Needed: 1000 a year of a flat support between a carriage frame and the thick plate on which a robot arm stands. Distances run along the part from its middle.

- Below, at each end, lies a slotted frame member 45 mm wide with its slot at ±157.5 mm; it takes M8 nuts.
- Also below, a bracket 43 mm wide and 8 mm thick reaches inward from ±135 mm. It has 9 mm holes at ±112.5 and ±67.5 mm.
- Above, the arm's plate covers the middle ±97.5 mm. Its M8 bolts come down at ±67.5 mm and take nuts under the brackets.
- Each of those bolts passes up to 1.81 kN down or 1.58 kN up.
- The brackets must be held before the arm's plate is laid on, and nothing may stand up beneath that plate.

The brackets carry the load. The bearer ties them to the frame and gives the arm's plate a level seat, so a flat 8 mm aluminium strip is enough. It is laser-cut to 360 x 50 mm, which covers the frame members to their outer edges and the brackets' 43 mm width, then countersunk and tapped on the mill and powder-coated.

Three kinds of hole follow from the order of assembly. Countersunk M8 holes at ±157.5 mm fix the strip to the frame. M8 threads at ±112.5 mm take the brackets' screws from below; a 16 mm screw passes the 8 mm bracket and ends flush with the top. Plain 9 mm holes at ±67.5 mm let the arm's bolts clamp plate, bearer and bracket together, so the 1.81 kN goes straight into the bracket and doesn't bend the strip.

CAD program (FreeCAD, mm):

```python
"""Bearer."""

import FreeCAD as App
import Part
from FreeCAD import Vector

CLEAR = {2: 2.4, 3: 3.4, 4: 4.5, 5: 5.5, 6: 6.6, 8: 9}
SUNK_HEAD = 2.24  # ISO 10642: head over thread diameter
CELL = 45  # slot pitch of the extrusions; slot 10, for M8 nuts
FRAME_Y = 4 * CELL
END_Y = FRAME_Y - CELL / 2
PLATE = 8
BEARER = {"width": 50, "screws": FRAME_Y - 2.5 * CELL}
DOWN = Vector(0, 0, -1)


def plain(d, depth):
    return Part.makeCylinder(d / 2, depth, Vector(0, 0, 0), DOWN)


def countersunk(m, depth):
    head = SUNK_HEAD * m
    sink = (head - CLEAR[m]) / 2
    cone = Part.makeCone(head / 2, CLEAR[m] / 2, sink, Vector(0, 0, 0), DOWN)
    shank = Part.makeCylinder(CLEAR[m] / 2, depth - sink, Vector(0, 0, -sink), DOWN)
    return cone.fuse(shank)


def holes(shape, form, places):
    for place in places:
        shape = shape.cut(form.translated(place))
    return shape


def plate_blank(length, width, thick=PLATE):
    box = Part.makeBox(length, width, thick, Vector(-length / 2, -width / 2, 0))
    corners = [e for e in box.Edges if e.BoundBox.ZLength > thick / 2]
    return box.makeFillet(3, corners)


def grid(xs, ys, z=PLATE):
    return [Vector(x, y, z) for x in xs for y in ys]


def both(size):
    return -size, size


bar = plate_blank(BEARER["width"], 2 * FRAME_Y)
bar = holes(bar, countersunk(8, PLATE), grid([0], both(END_Y)))
bar = holes(bar, plain(CLEAR[8], PLATE), grid([0], both(BEARER["screws"])))
bar = holes(bar, plain(8, PLATE), grid([0], both(BEARER["screws"] + CELL)))

result = bar.removeSplitter()
Part.show(result)
```
